- Each flyweight of a centrifugal clutch is two packs of three identical plates, one pack each side of a link. 360,000 plates a year.
- Wanted: about 0.25 kg of plates per weight. Room for each pack: 15 mm thick.
- Datum: pivot centre, 47 mm from the shaft axis, cones open; x outward, y away from the engine.
- Pivot: bush of 10.04 mm outside, pressed in. Knee pin: 6.03 mm, pressed in at (-15, 3).
- The weight swings 66°, knee toward the engine, and pushes the link. It then stops flat against a deck edge at x = -9, between y = 14 and 19.
- Open: hub surface at x = -25.5 up to y = 11; deck underside at y = 14 inside x = -9; pulley's back at y = -35. The pulley's lugs stand in the packs' way from x = 10.5 outward, up to y = -14, with a 5.5 mm bevel on their inner top corner. The pulley moves 22 mm toward the engine as the weight swings.
- Closed: cover wall 75.5 mm from the shaft axis.
- 3,600 rpm; dust and some damp.

Mass in little room at the lowest price means steel, and this many pieces means a progressive die. I blank the plate from 4.76 mm S235 strip. Three make a 14.3 mm pack, and the smallest hole, 6 mm, is still wider than the strip is thick, so the punch survives. Both holes are then reamed in one jig to hold their pressed parts, and the plates are zinc plated.

The face is about 11.2 cm², so a plate weighs 11.2 × 0.476 × 7.85 = 42 g and six weigh 0.25 kg. Most of the area hangs on the engine side of the pivot. There the outward pull has a lever and turns the weight the right way from rest.

A nose on the other side is the heel. Its flat is laid out in the closed position, against the deck's edge, and swung back 66°, so it lands on a face and not on a corner. The outermost corner has a 13 mm radius to pass the pulley's lugs. Left sharp, it would catch them by about 0.4 mm early in the swing; rounded, it clears them by about 1 mm, and the closed cover by 2 mm.

The part in FreeCAD (millimetres):

```python
"""Weight plate."""

import math
import FreeCAD as App
import Part
from FreeCAD import Vector

DRAFT = 1.5
STROKE = 22
SHOULDER_AT = 126
WASHER_T = 3.04
SPIDER_AT = SHOULDER_AT + WASHER_T
PIVOT, KNEE, FOOT = Vector(47, 115, 0), Vector(32, 118, 0), Vector(66, 92, 0)
PLATE_T = 4.76
COLLAR_D = 10
PLATE_OUTLINE = [(-24, 12, 9), (-24, -6, 6), (-16, -9, 3), (-20.5, -31.5, 5), (3.5, -26, 13)]  # corners from the pivot, with radii
HEEL_W, HEEL_H, HEEL_ROOT = 9.5, 17.5, 9  # the weight's heel lands on the spider's deck as the closing stop
LINK_L = (FOOT - KNEE).Length
STUD_D = 6
DECK_R = 38
PIVOT_Z = PIVOT.y - SPIDER_AT


def tan(degrees):
    return math.tan(math.radians(degrees))


def weight_angle(shift):
    """Direction of the knee from the pivot, in degrees, with the sheave shifted so far."""
    arm, reach = (KNEE - PIVOT).Length, FOOT - Vector(0, shift, 0) - PIVOT
    return math.degrees(math.atan2(reach.y, reach.x) - math.acos((arm**2 + reach.Length**2 - LINK_L**2) / (2 * arm * reach.Length)))


def plate_corners():
    """The weight's outline. Its heel is laid out flat against the deck's edge, cones closed, and swung back with the weight."""
    swing = math.radians(weight_angle(STROKE) - weight_angle(0))
    c, s = math.cos(swing), math.sin(swing)
    face = lambda z: DECK_R - PIVOT.x - (z + PIVOT_Z) * tan(DRAFT)
    heel = [(face(HEEL_H) + HEEL_W, HEEL_H, 2.5), (face(HEEL_H), HEEL_H, 1.5), (face(HEEL_ROOT), HEEL_ROOT, 3)]
    return [(x * c + z * s, z * c - x * s, r) for x, z, r in heel] + PLATE_OUTLINE


corners = plate_corners()
stud = KNEE - PIVOT
points = [Vector(x, y, 0) for x, y, _ in corners]
plate = Part.Face(Part.makePolygon(points + points[:1])).extrude(Vector(0, 0, PLATE_T))
for x, y, radius in corners:
    middle = Vector(x, y, PLATE_T / 2)
    edge = min(plate.Edges, key=lambda e: e.CenterOfMass.distanceToPoint(middle))
    plate = plate.makeFillet(radius, [edge])
plate = plate.cut(Part.makeCylinder(COLLAR_D / 2, PLATE_T))
plate = plate.cut(Part.makeCylinder(STUD_D / 2, PLATE_T, stud))

result = plate
Part.show(result)
```
